- Carries the gearmotor that drives a roller conveyor by belt.
- Datum: the motor's shaft axis and mounting face; x runs along the conveyor, z up.
- Gearmotor: 7.4 kg, 230 mm long, face 104 mm square, four M8 threads on an 84 mm square, 15 mm shaft.
- The nearest structure is a square cross tube, 38.1 mm with a 3.2 mm wall and corners rounded to 6.35 mm. Its side face is at x = 71, from z = 54.4 to 92.5.
- A leg of the conveyor stands at x = -90, from 6 mm in front of the mounting face, and reaches up to z = 51.
- The rollers' undersides are at z = 106.
- The belt pulls up toward the rollers with as much as 900 N, 33 mm in front of the mounting face.
- Dust, continuous running.
- 60 a year.

The tube passes above and to one side of the motor, so the plate has to reach a corner. It is 6.35 mm S235, 169 × 152.5 mm, laser cut, with a notch for the tube in its upper corner. The notch's edges butt against the tube's side and underside. Its inner corner is rounded to 6.35 mm like the tube's, so the weld runs on round it from one flat to the other. The plate's top is level with the tube's, 13.5 mm under the rollers.

This joint carries everything. A plain rectangle that ended at the tube's side would be welded to it over only the flat 25.4 mm. A belt pull of 900 N, 71 mm from there, would bend the plate with about 94 MPa. The pulley pulls up some 30 mm in front of the plate and the motor hangs down behind it, so together they would also twist it, with about 119 MPa of shear. Combined, this is about 226 MPa, 96% of the yield of S235, which is too much for continuous running.

So the plate is 38 mm wider below the tube, to x = 109, and is welded along the tube's underside too. The joint spans 45 mm from end to end, across the tube's corner, and the same loads make about 145 MPa, under two thirds of yield.

On the other two sides the plate ends 60 mm from the shaft, 8 mm beyond the motor's face. Four 9 mm holes take its M8 screws, and a 40 mm opening clears the shaft.

The part in OpenSCAD (millimetres):

```openscad
// Motor plate.

$fn = 96;

SIDES = [-1, 1];

function corners_of(a, b, centre = [0, 0]) =
    [for (i = SIDES, j = SIDES) centre + [i * a / 2, j * b / 2]];

T4 = 3.42;
T6 = 6.35;
TUBE_WALL = 3.175;
CLEAR_M8 = 9;
BED_Z = [205, 355];
TIE = 38.1;
CROSS_X = [25, 410, 760];
CROSS_Z = BED_Z[0] + T4 + TIE / 2;
GEARMOTOR_AT = [320, 154];
GEARMOTOR_SCREWS = corners_of(84, 84);

// the tube's lower corner
x = CROSS_X[1] - TIE / 2 - GEARMOTOR_AT[0];
z = CROSS_Z - TIE / 2 - GEARMOTOR_AT[1];

// A rounded rectangle, by its limits.
module field(u, v, radius) {
    translate([u[0] + radius, v[0] + radius])
        offset(r = radius)
            square([u[1] - u[0] - 2 * radius, v[1] - v[0] - 2 * radius]);
}

module circles(d, points) {
    for (p = points)
        translate(p)
            circle(d = d);
}

module plate() {
    translate([0, T6, 0])
        rotate([90, 0, 0])
            linear_extrude(T6)
                difference() {
                    field([-60, x + TIE], [-60, z + TIE], 3);
                    // notch, welded to the tube's side and underside
                    field([x, x + 2 * TIE], [z, z + 2 * TIE], 2 * TUBE_WALL);
                    circle(20);
                    circles(CLEAR_M8, GEARMOTOR_SCREWS);
                }
}

plate();
```
